A removable guard keeps the right front propeller of a drone off walls. Datum: motor seat centre, x outboard along the arm, z up. The arm points 23° ahead of athwart; walls may come from straight ahead round to 50° behind athwart.

The propeller is 239 mm across and sweeps from 17 to 30 mm above the seat. The arm's tip is 25.8 mm across at z = −6 and 20.6 at −11.2. Inboard the arm is 11 mm wide, with its underside at z = −10.8 at x = −21 and −7.8 at x = −40. Toward the tip it widens, to 14 mm at x = −13 and 18 mm at x = −6. A leg under the tip, 11 mm wide from x = −17 to 10, must pass through as the guard comes off downward.

A latch 13.6 mm long, centred at x = −30.5, closes over the arm. It turns on a 2 mm pin 9.8 mm behind the centreline at z = 0, and its barb hooks up at z = −6, from 7.4 to 8.4 mm ahead of the centreline.

The rim takes 3.75 N inward and 1.9 N up or down. Make 50,000 a year.

A wall straight ahead touches 67° forward of the arm, so the rim runs from 75° forward to 79° rearward. Its band is 6 × 3.8 mm at 134 mm radius, which leaves 11.5 mm to the blade tips. The struts' upper ends stand 2.6 mm further in, and leave 8.9 mm.

Three struts pass under the blades at z = −8.5 and bend up to the rim. They are ovals, 4.8 mm high and 3.7 mm wide. If one strut took everything, 3.75 N × 29.5 mm and 1.9 N × 119 mm would bend it by about 340 N mm, or 40 MPa. PA6-GF30 bears that and is light, and one moulding makes the whole guard.

A collar surrounds the arm's tip, with four lips that reach under it. A saddle runs back under the arm and carries two lugs for the latch's pin on one side, and a ledge for its barb on the other. The middle is open for the leg. The saddle's end faces lean, so that the mould's halves can shut on them. Gussets widen the struts where they meet the rim.

CAD program (CadQuery, mm):

```python
"""Front right guard."""

import math
import cadquery as cq

DRAFT = 0.6
TIP_R = 12.9
TIP_SEAM = -6
WRIST = [(-40, 5.5, 3.8, -2, -7.8), (-21, 5.5, 0.7, -4.8, -10.8), (-13, 7, -0.3, TIP_SEAM, -12), (-6, 9, -0.5, TIP_SEAM, -12.4), (0, 8.2, -0.8, TIP_SEAM, -10.6)]
FRONT_GUARD = ((-75, 79), (-65, -4, 56), 21)
GUARD_R, GUARD_WIDE, GUARD_HIGH, STRUT, STRUT_Z, STRUT_BEND, POST_LEAN = 134, 6, 3.8, (3.7, 4.8), -8.5, 8, 4
SADDLE_X, LATCH_BAR, LATCH_PIN_HOLE = (-40, -21), (9.8, 0), 2  # the hole is that of an ISO 8745 grooved pin, which holds by its ridges
LATCH_LEDGE = (8.4, -6)
COLLAR_LIPS = [(38, 62), (96, 124)]  # arcs on each side in which the collar reaches under the arm's tip
SIDES = (1, -1)


def tan(degrees):
    return math.tan(math.radians(degrees))


def box(x0, x1, y0, y1):
    return [(x0, y0), (x1, y0), (x1, y1), (x0, y1)]


def outline(corners, inset):
    """Counter-clockwise corners (x, y), set in by inset."""
    points = [cq.Vector(*c) for c in corners]
    moved = []
    for before, p, after in zip(points[-1:] + points[:-1], points, points[1:] + points[:1]):
        a, b = (p - before).normalized(), (after - p).normalized()
        p = p + cq.Vector(-a.y - b.y, a.x + b.x) * (inset / (1 + a.dot(b)))
        moved.append((p.x, p.y))
    return moved


def ruled(*sections):
    """A solid through sections (corners, z)."""
    wires = [cq.Wire.makePolygon([cq.Vector(x, y, z) for x, y in corners], close=True) for corners, z in sections]
    return cq.Workplane(obj=cq.Solid.makeLoft(wires, True))


def prism(corners, z0, z1, draft=DRAFT):
    """An outline carried from z0 to z1, narrowing by the draft."""
    return ruled((corners, z0), (outline(corners, abs(z1 - z0) * tan(draft)), z1))


def post(d, z0, z1, draft):
    """A round boss or hole, d across at z0, narrowing toward z1 by the draft."""
    high = z1 - z0
    return cq.Workplane(obj=cq.Solid.makeCone(d / 2, d / 2 - high * tan(draft), high, cq.Vector(0, 0, z0)))


def spun(corners, start=0, angle=360):
    """A section (radius, height) turned about the Z axis."""
    return (
        cq.Workplane("XZ")
        .polyline(corners)
        .close()
        .revolve(angle, (0, 0, 0), (0, 1, 0))
        .rotate((0, 0, 0), (0, 0, 1), start)
    )


def round_rim(body, rim, r):
    """Fillet the circular edges of radius rim."""
    return body.edges("%CIRCLE").filter(lambda e: abs(e.radius() - rim) < 0.01).fillet(r)


def row_at(rows, x):
    a, b = next((a, b) for a, b in zip(rows, rows[1:]) if a[0] <= x <= b[0])
    return tuple(u + (v - u) * (x - a[0]) / (b[0] - a[0]) for u, v in zip(a, b))


def bowl():
    """The lower shell's tip, under the motor."""
    body = spun([(0, TIP_SEAM), (TIP_R, TIP_SEAM), (10.3, -11.2), (1, -12.9), (0, -12.9)], start=180)
    return round_rim(body, 10.3, 3)


def strut_path(height):
    """A strut's middle line in radius and height: out under the blades, round a bend, and up to the arc."""
    top = cq.Vector(GUARD_R - GUARD_WIDE / 2 - 0.2, height + 0.8)
    corner = cq.Vector(top.x - (top.y - STRUT_Z) * tan(POST_LEAN), STRUT_Z)
    up, reach = (top - corner).normalized(), STRUT_BEND * tan(45 - POST_LEAN / 2)
    centre = corner + cq.Vector(-reach, STRUT_BEND)
    return cq.Vector(14, STRUT_Z), corner - cq.Vector(reach, 0), centre + (corner - centre).normalized() * STRUT_BEND, corner + up * reach, top


def guard_seat():
    """The room in a guard for the arm's tip and wrist; its flanks are relieved where the arm's shells are gated."""
    x0, x1 = SADDLE_X
    relief = post(2 * TIP_R + 1.1, -13, 1, -DRAFT).intersect(prism(box(-2.5, 7, -20, 20), -14, 2, -DRAFT))
    return (
        post(2 * TIP_R + 0.3, -13, 1, -DRAFT),
        relief,
        prism([(x1, -5.5), (-6, -9.3), (-6, 9.3), (x1, 5.5)], -13, 1, -DRAFT),
        prism(box(x0 - 1, x1 + 1, -5.48, 5.48), row_at(WRIST, x1)[4], 1, -DRAFT),
    )


SADDLE_IN, SADDLE_OUT = [(SADDLE_X[0] + 0.05, -12.4), (SADDLE_X[0] - 0.7, 0)], [(SADDLE_X[1] - 0.1, 0), (SADDLE_X[1] + 0.4, STRUT_Z), (SADDLE_X[1] + 0.35, -12.4)]


def guard(ends, struts, height):
    a, b, c, d, e = strut_path(height)
    path = cq.Workplane("XZ").moveTo(a.x, a.y).lineTo(b.x, b.y).threePointArc(c, d).lineTo(e.x, e.y)
    strut = cq.Workplane("YZ", origin=(a.x, 0, a.y)).ellipse(STRUT[0] / 2, STRUT[1] / 2).sweep(path)
    gusset = ruled(
        (box(e.x - 3, e.x + 0.6, -1.3, 1.3), height - 7.5),
        (box(e.x - 3, e.x + 2.4, -7.5, 7.5), height + 0.2),
    ).cut(spun([(0, d.y), (d.x, d.y), (e.x, e.y), (0, e.y)], start=180))
    x0, x1 = SADDLE_X

    inner, outer = GUARD_R - GUARD_WIDE / 2, GUARD_R + GUARD_WIDE / 2
    low, high = height - GUARD_HIGH / 2, height + GUARD_HIGH / 2
    part = spun(
        [(inner, height), (inner + 0.2, low), (outer - 0.2, low), (outer, height), (outer - 0.2, high), (inner + 0.2, high)],
        start=ends[0],
        angle=ends[1] - ends[0],
    )
    part = round_rim(part, inner + 0.2, 1)
    part = round_rim(part, outer - 0.2, 1.4)
    for angle in struts:
        for piece in (strut, gusset):
            part = part.union(piece.rotate((0, 0, 0), (0, 0, 1), angle))

    # collar round the arm's tip, and saddle under the arm
    cheeks = [(x1 - 0.5, -6.8), (-8, -11), (-8, 11), (x1 - 0.5, 6.8)]
    saddle = cq.Workplane("XZ").polyline(SADDLE_IN + SADDLE_OUT).close().extrude(8, both=True)
    part = (
        part.union(spun([(0, -11.4), (14.8, -11.4), (14.95, STRUT_Z), (14.8, -1.5), (0, -1.5)], start=180))
        .union(prism(cheeks, STRUT_Z, -1.5, 1))
        .union(prism(cheeks, STRUT_Z, -11.4, 1))
        .union(prism(box(x0 - 1, x1 + 1, -7.25, 7.25), 0, -12.4).intersect(saddle))
    )
    floor = row_at(WRIST, x1)[4]
    for room in guard_seat():
        part = part.cut(room)
    tip = bowl()
    for a, b in COLLAR_LIPS:
        for s in SIDES:
            lip = spun(box(10.2, TIP_R + 0.6, -11.4, STRUT_Z), start=min(s * a, s * b), angle=b - a)
            part = part.union(lip.cut(tip))
    part = part.union(prism(box(x0 + 0.2, x0 + 1.7, -6, 6), floor - 0.5, row_at(WRIST, x0 + 1.7)[4], 1))

    # lugs for the latch's pin, and the ledge that it hooks under
    y, z = LATCH_BAR
    part = part.union(prism(box(x0 + 2, x1 - 2, -LATCH_LEDGE[0], -6.5), 0, LATCH_LEDGE[1]))
    for x in (x0 + 0.3, x1 - 2.5):
        lug = (
            cq.Workplane("YZ", origin=(x, 0, 0))
            .polyline([(6.6, -2.6), (y + 2.2, -2.2), (y + 2.2, 2.2), (6.6, 2.2)])
            .close()
            .extrude(2.2)
            .edges("|X")
            .edges(">Y")
            .fillet(2)
        )
        part = part.union(lug)
    pin = cq.Workplane("YZ", origin=(x0, y, z)).circle(LATCH_PIN_HOLE / 2).extrude(x1 - x0)
    return part.cut(pin)


def make_front_guard_left():
    return guard(*FRONT_GUARD)


piece = make_front_guard_left()

result = piece.mirror("XZ")
```
